Outlet air in a small regulator pushes this part up against a spring, and its movement works the valve. Heights count from the ledge in the body on which its rim lies.

- Body: 22.6 mm chamber below; 26.9 mm recess round the rim.
- Clamping ring: lands 1.5 mm above the ledge. Its lip, 22.7 to 24.2 mm in diameter, reaches down to 0.9 mm.
- Centre: held airtight between a 13 mm disc below and a 17.4 mm plate above, 0.8 mm apart, round a 7 mm shank.
- Movement: 1.2 mm down and 0.5 mm up, without sticking.
- Effective diameter: about 20 mm.
- Pressure: up to 1.0 MPa from below; the rim must not pull out.
- Air carries water and traces of compressor oil, at 5 to 50 °C.
- 200,000 a year.

A flexible sheet moves without a sliding seal, so nothing sticks. Nitrile rubber withstands the oil and water, and compression moulding gives the rim and the roll in one step.

The sheet is 1 mm thick, which the centre clamp squeezes to 0.8 mm. Between the plate and the chamber wall lies a free ring 2.6 mm wide. A flat sheet there would have to stretch from 2.6 to √(2.6² + 1.2²) = 2.86 mm, or 10%, at full stroke. I mould in a shallow roll instead, humped upwards, the way the air pushes it. The mean of 17.4 and 22.6 mm gives the 20 mm effective diameter.

At 1.0 MPa the free ring carries π/4 × (22.6² − 17.4²) = 163 N, and about half of that pulls at the rim. The rim therefore has a bead 1.8 mm high, squeezed to 1.5 mm. Its inner edge, at 24.7 mm, lies just outside the ring's lip, which catches it if it creeps inwards.

CAD program (OpenSCAD, mm):

```openscad
// Diaphragm.

$fn = 180;

CHAMBER_D = 22.6;
MEMBRANE = 1;
DIAPHRAGM_D = 26.9;
RIM_BEAD_D = 24.7;
RIM_BEAD_H = 1.8;
DISC_D = 17.4;
RELIEF_SHANK = 7;

inner = DISC_D + 0.2;
outer = CHAMBER_D;
middle = (inner + outer) / 2;

function point(c) = [c[0] / 2, c[1]];
function unit(v) = v / norm(v);

// Arc of radius r that rounds corner p between its neighbours a and b.
function arc(a, p, b, r) =
    let (
        u = unit(a - p),
        v = unit(b - p),
        half = acos(u * v) / 2,
        centre = p + unit(u + v) * r / sin(half),
        from = p + u * r / tan(half) - centre,
        start = atan2(from[1], from[0]),
        turn = sign(u[1] * v[0] - u[0] * v[1]) * (180 - 2 * half),
        steps = ceil($fn * abs(turn) / 360)
    )
    [for (i = [0 : steps]) centre + r * [cos(start + turn * i / steps), sin(start + turn * i / steps)]];

// Revolves an outline of [diameter, height] or [diameter, height, corner radius] about the z axis.
module spin(corners) {
    n = len(corners);
    rotate_extrude()
        polygon([
            for (i = [0 : n - 1])
                let (c = corners[i], p = point(c))
                each len(c) == 3
                    ? arc(point(corners[(i + n - 1) % n]), p, point(corners[(i + 1) % n]), c[2])
                    : [p]
        ]);
}

module diaphragm() {
    spin([
        [RELIEF_SHANK, 0],
        [inner + 0.6, 0],
        [middle, 0.8, 0.6],
        [outer - 0.6, 0],
        [DIAPHRAGM_D, 0, 0.3],
        [DIAPHRAGM_D, RIM_BEAD_H, 0.5],
        [RIM_BEAD_D, RIM_BEAD_H, 0.5],
        [RIM_BEAD_D, MEMBRANE],
        [outer, MEMBRANE],
        [middle, 0.9 + MEMBRANE, 1.2],
        [inner, MEMBRANE],
        [RELIEF_SHANK, MEMBRANE]
    ]);
}

diaphragm();
```
